Behind a robot's tinted visor sits a time-of-flight camera. Light from its emitter reflects off the visor's inside and would blind the lenses. A part bonded in the visor has to keep the two apart. Zero is the middle of the camera's 60 × 20 mm face; x runs across it, v up along it.

- Colour lens at x = −17, depth lens at −4, emitter at 20; each is 7 mm across.
- Their light needs openings whose sides spread by 20°.
- The camera looks 20° down; the visor stands nearly upright.
- A 2 mm foam gasket is glued to this part, and squeezed to 1.4 mm against the camera's face.
- From the gasket's glued side to the visor's inside: 11 mm at x = 0, about 6 mm at x = ±30, square to the camera's face.
- The visor comes off for service, with this part in it.
- 100 a year.

What matters is a solid wall between emitter and lenses, right up to the visor. The front therefore follows the visor's double curve, less 0.1 mm for glue. Sintered PA12 takes that shape without a tool, and matt black paint swallows stray light.

The two lenses share one window of 25 × 12 mm, and the emitter has its own of 9 × 12 mm. At the gasket 14 mm of material stands between them. Both windows flare by 20° a side, so at the visor about 6 mm is left at mid-height and 3 mm at the windows' lower edge, still an unbroken wall.

The block is 62 × 30 mm, slightly wider than the camera, so the gasket bears all round. It sits 2 mm low. Because the camera looks down at an upright visor, the path is longer at the bottom, and the windows spread further there.

The part in FreeCAD (millimetres):

```python
"""Camera hood. Bonded in the visor.

Drawn in the robot's frame, z up: the middle of the camera's face lies at (0, -98, 1575), and the camera looks toward -y, 20 degrees down.
"""

import FreeCAD as App
import Part
from FreeCAD import Vector
from math import cos, hypot, pi, radians, sin, tan

BOND = 0.1  # glue line
CAMERA_TILT = 20
HEAD = ((1422, 22, -62, 0, 2), (1428, 36, -80, 26, 2), (1446, 54, -93, 58, 2.1), (1478, 73, -103, 86, 2.1), (1530, 88, -111, 108, 2.15),
        (1590, 93, -112, 115, 2.2), (1635, 87, -102, 110, 2.2), (1670, 68, -77, 88, 2.1), (1691, 40, -43, 55, 2), (1699, 13, -9, 21, 2))
VISOR_T = 2
EYE = (60, 20, 20)
EYE_FACE = (-98, 1575)
EYE_WINDOWS = (((25, 12), -11), ((9, 12), 20))
EYE_FLARE = 20
HOOD = (62, 30, -2)
GASKET_GAP = 1.4


def corners(u, v, about=(0, 0)):
    return [(about[0] + a, about[1] + b) for a, b in ((u, v), (-u, v), (-u, -v), (u, -v))]


def oblong(length, width, corner, at=(0, 0)):
    """A rectangle with round corners."""
    arcs, edges = [], []
    for k, (x, y) in enumerate(corners(length / 2 - corner, width / 2 - corner, at)):
        angles = [radians(90 * k + a) for a in (0, 45, 90)]
        arcs.append([Vector(x + corner * cos(a), y + corner * sin(a), 0) for a in angles])
    for k, arc in enumerate(arcs):
        edges.append(Part.LineSegment(arcs[k - 1][2], arc[0]).toShape())
        edges.append(Part.Arc(*arc).toShape())
    return Part.Wire(edges)


def eased(rows, count):
    """Rows at even steps, on curves that pass through the given rows and never overshoot them."""
    steps = [hypot(b[0] - a[0], max(abs(v - u) for u, v in zip(a[1:4], b[1:4]))) for a, b in zip(rows, rows[1:])]
    rates = [[(v - u) / h for u, v in zip(a, b)] for a, b, h in zip(rows, rows[1:], steps)]
    slopes = [rates[0], *([2 * p * q / (p + q) if p * q > 0 else 0 for p, q in zip(a, b)] for a, b in zip(rates, rates[1:])), rates[-1]]
    out = []
    for i in range(count):
        s, k = i * sum(steps) / (count - 1), 0
        while k < len(steps) - 1 and s > steps[k]:
            s, k = s - steps[k], k + 1
        t, h = s / steps[k], steps[k]
        out.append([(1 + 2 * t) * (1 - t) ** 2 * a + t * (1 - t) ** 2 * h * p + t * t * (3 - 2 * t) * b + t * t * (t - 1) * h * q
                    for a, b, p, q in zip(rows[k], rows[k + 1], slopes[k], slopes[k + 1])])
    return out


def oval(z, half, front, back, full, count, start):
    """Points round a section at height z. full: 2 is an ellipse, 10 nearly square."""
    points = []
    for k in range(count):
        angle = 2 * pi * (k + 0.5) / count + radians(start)
        angle += 0.1 * (1 - 2 / full) * sin(4 * angle)
        r = (abs(cos(angle)) ** full + abs(sin(angle)) ** full) ** (-1 / full)
        points.append(Vector(half * r * cos(angle), (front + back) / 2 + (back - front) / 2 * r * sin(angle), z))
    return points


def skin(rows, wall=0.0, count=12, around=16, start=90):
    """A smooth body lofted through rows; with wall, the room inside it."""
    grid, wires = [oval(*row, around, start) for row in eased(rows, count)], []
    for i, section in enumerate(grid):
        above, below = grid[min(i + 1, count - 1)], grid[max(i - 1, 0)]
        points = []
        for k, p in enumerate(section):
            normal = (section[(k + 1) % around] - section[k - 1]).cross(above[k] - below[k])
            normal.normalize()
            points.append(p - normal * wall)
        if i in (0, count - 1):
            level = sum(p.z for p in points) / around
            points = [Vector(p.x, p.y, level) for p in points]
        curve = Part.BSplineCurve()
        curve.interpolate(Points=points, PeriodicFlag=True, Parameters=[float(k) for k in range(around + 1)])
        wires.append(Part.Wire([curve.toShape()]))
    return Part.makeLoft(wires, True, False, False, 8)


EYE_PLACE = (App.Placement(Vector(0, *EYE_FACE), App.Rotation(Vector(1, 0, 0), CAMERA_TILT))
             * App.Placement(Vector(0, EYE[2], 0), App.Rotation()))  # the head camera's back


def head_body(wall):
    return skin(HEAD, wall, 18)


def hood_face(offset=0):
    """Lies before the camera's face, and looks out."""
    return EYE_PLACE * App.Placement(Vector(0, -(EYE[2] + GASKET_GAP + offset), 0), App.Rotation(Vector(1, 0, 0), 90))


(width, height, shift), reach = HOOD, 20
grow = 2 * reach * tan(radians(EYE_FLARE))

profile = oblong(width, height, 8, (0, shift)).transformed(hood_face().toMatrix())
hood = Part.Face(profile).extrude(hood_face().Rotation.multVec(Vector(0, 0, reach)))
hood = hood.common(head_body(VISOR_T + BOND))
for (u, v), x in EYE_WINDOWS:
    near = oblong(u, v, 2, (x, 0)).transformed(hood_face().toMatrix())
    far = oblong(u + grow, v + grow, 6, (x, 0)).transformed(hood_face(reach).toMatrix())
    hood = hood.cut(Part.makeLoft([near, far], True, True))

result = hood
Part.show(result)
```
